Make one seat ring that serves on both sides of a strut's ball joint. The ball is hardened steel, 7 mm in diameter, and its centre is the datum.

Two of your rings face each other in a housing bored 8.2 mm. Each has its back 3 mm from the centre. Behind one are disc springs of 8 mm outside and 4.2 bore; behind the other is a threaded cap with a 6.8 mm opening. The springs need a gap between the rings so that they can take up wear.

A stud, 3.2 mm thick at its neck, leaves the ball through one ring and swings 15 degrees each way. The joint is preloaded with 72 N and greased for vacuum. A blocked strut may pull with 309 N. It moves slowly and must have no play. We use 36 a year.

A hardened ball wants a softer partner that runs well with grease, so I use phosphor bronze.

The ring is 2 mm thick, which leaves 2 mm between the pair for the springs to close. Its outside is 8.17, so that it slides in the 8.2 housing. The swinging stud sets the bore: at the back face its edge reaches 3 tan 15 + 1.6 / cos 15 = 2.46 mm from the axis, and a 5.4 bore leaves 0.24.

That leaves a spherical band between radius 2.7 and 3.37. Its projected area is 12.8 mm², so 309 N and the 72 N of preload together give 30 MPa, a pressure bronze bears at rest. That holds only where the whole band touches. The hollow is cut 0.03 larger than the ball, so as turned it meets the ball only at the edge of the bore and stands 0.008 off at the rim, and the pressure at that edge is far above 30 MPa. Each hollow must therefore be lapped with a 7 mm ball and a compound that does not embed in bronze, until the contact shows across the whole band, and washed clean before the ring goes in. By then the ball sits 0.05 deeper in each ring, which slackens the springs by 0.1 and takes about 16 N off the 72, so the shim under the springs must be chosen after lapping, to bring the preload back.

Hollow and outside are turned in one chucking, which keeps the ball central in its housing. Both sides of the joint use the same ring, so one set-up makes them all.

CAD program (FreeCAD, mm):

```python
"""Ball seat. It stands on its back at z = 0, and the ball's centre is at z = 3."""

import FreeCAD as App
import Part
from FreeCAD import Vector

SLIP = 0.03
SOCKET_BORE = 8.2
BALL_D = 7
SEAT_T = 2
SEAT_GAP = 1
SEAT_BORE = 5.4


def sleeve(bore, outside, length):
    """A plain ring that stands on z = 0."""
    return Part.makeCylinder(outside / 2, length).cut(Part.makeCylinder(bore / 2, length))


seat = sleeve(SEAT_BORE, SOCKET_BORE - SLIP, SEAT_T)
ball = Part.makeSphere((BALL_D + SLIP) / 2, Vector(0, 0, SEAT_T + SEAT_GAP))

result = seat.cut(ball)
Part.show(result)
```
